A small stand carries a glass fibre and must move sideways by ±0.25 mm in steps far below a micron. It needs a guide with no play that also returns it against its drive screw.

- Fixed face: four M2 threads at x = ±14.3, y = ±2.8 mm from the centre.
- Stand: underside 14 mm (x) by 10 mm (y), parallel to the fixed face and 17 mm above it, with two M2 threads at x = ±3.
- The motion is along x. The screw pushes from one side only, 3 mm above the stand's underside, with up to 30 N available.
- The stand must stay parallel to the fixed face.
- Room: the fixed face ends 18 mm from the centre on one side in x. In y, a lens barrel begins 8.5 mm away on one side and the face ends 7.5 mm away on the other.
- 6,000 pieces a year.

Two parallel leaves let the stand shift but hardly tilt, and bending has no play. Both leaves, the top that carries the stand and the two feet are one strip of 301 spring steel, 0.3 mm thick and 10 mm wide. 

The leaves stand 14 mm apart over their outer faces, in line with the stand's edges. About 14 mm of each is straight between the bends. Swept 0.5 mm, from one end of the travel to the other, a leaf's stress changes by about 3Etδ/L² = 3 × 190,000 × 0.3 × 0.5 / 14² = 440 MPa, which suits spring-hard strip. The pair's stiffness comes to about 37 N/mm. Both figures take the bends as rigid; they are of the same thin strip and give too, so the true stress and stiffness are lower. That sweep therefore needs at most 19 N of the screw's 30 N and leaves at least 11 N for preload.

The shape shown is the fitted one at mid travel. The free leaves are set over towards the screw, so they still press at the far end. Inside bend radii are 1.2 mm, four times the thickness. The feet reach 16.6 mm, inside the 18 mm limit.

The model, in CadQuery:

```python
"""Flexure. Two parallel leaves bent from one strip: they guide a stand without play and return it."""

import cadquery as cq

M2_PASS = 2.2
BENCH_IN = 30
STAND_T = 10
STAND_W = -13
LEAF_T, LEAF_R, LEAF_SPAN, LEAF_FOOT, STAND_PITCH = 0.3, 1.2, 14, 16.6, 6
LEAF_SCREWS = [(s * 14.3, t * 2.8) for s in (1, -1) for t in (1, -1)]

LEAF_TOP = BENCH_IN + STAND_W - LEAF_T
BEND_R = LEAF_R + LEAF_T  # outside radius of the bends

flexure = (
    cq.Workplane("XZ")
    .moveTo(0, LEAF_TOP)
    .hLineTo(LEAF_SPAN / 2 - BEND_R)
    .tangentArcPoint((LEAF_R, -LEAF_R))
    .vLineTo(BEND_R)
    .tangentArcPoint((BEND_R, -BEND_R))
    .hLineTo(LEAF_FOOT)
    .vLineTo(LEAF_T)
    .hLineTo(LEAF_SPAN / 2 + LEAF_R)
    .tangentArcPoint((-LEAF_R, LEAF_R))
    .vLineTo(LEAF_TOP - LEAF_R)
    .tangentArcPoint((-BEND_R, BEND_R))
    .hLineTo(0)
    .mirrorY()
    .extrude(STAND_T / 2, both=True)
)

holes = (
    cq.Workplane("XY")
    .pushPoints(LEAF_SCREWS + [(s * STAND_PITCH / 2, 0) for s in (1, -1)])
    .circle(M2_PASS / 2)
    .extrude(BENCH_IN)
)

result = flexure.cut(holes)
```
